An air piston needs one seal that works in both directions.

- Cylinder: 50 mm bore, honed and hard anodised.
- Piston: 49.6 mm across, with a groove 4 mm wide and 42 mm at its root.
- Pressure: up to 1.0 MPa from either side, proof 1.5. It must also seal at 0.2.
- Speed: 50 to 400 mm/s, on grease applied once at assembly. Friction must be low enough for smooth slow travel.
- Fitting: stretched over the piston's rim, then pushed into the bore past a lead-in 0.6 mm high and 1 mm long.
- Clean dry air, -10 to 60 °C.
- One in each cylinder; 1,200 cylinders a year.

Two lip seals back to back would need two grooves. One symmetrical ring, squeezed between the groove's root and the bore, seals both ways in the single groove given. I mould it in NBR, which suits the air, the grease and the temperatures.

The section is 3 mm wide and 4.6 high in a gap of 4 mm. That gives 0.3 mm of squeeze at each edge, so it seals before any pressure helps. The ring is moulded 50.6 mm outside and 41.4 inside. Stretched onto the 42 mm root, it stands about 51.1 mm outside. The lead-in opens to 50 + 2 × 0.6 = 51.2 mm, so it takes up that excess with 0.1 mm to spare.

A solid section squeezed this much would press hard on the bore. I hollow both flanks with 1 mm radii to a waist of 2.2 mm, which makes it more supple. The corners are rounded by 1 mm, so no sharp edge rubs or catches on the lead-in. The 1 mm of side room in the groove leaves space for the squeezed rubber.

The model, in build123d:

```python
"""Piston seal."""

from build123d import *

BORE = 50
SEAL_BITE = 0.3
PISTON_ROOT = 42
PISTON_SEAL_W = 3
PISTON_SEAL_R = 1
PISTON_SEAL_WAIST = 2.2

middle, hollow = (PISTON_ROOT + BORE) / 4, PISTON_SEAL_WAIST / 2 + PISTON_SEAL_R
with BuildPart() as seal:
    with BuildSketch():
        with Locations((0, middle)):
            RectangleRounded(PISTON_SEAL_W, (BORE - PISTON_ROOT) / 2 + 2 * SEAL_BITE, PISTON_SEAL_R)
        with Locations((-hollow, middle), (hollow, middle)):  # the waist makes it supple
            Circle(PISTON_SEAL_R, mode=Mode.SUBTRACT)
    revolve(axis=Axis.X)

result = seal.part
```
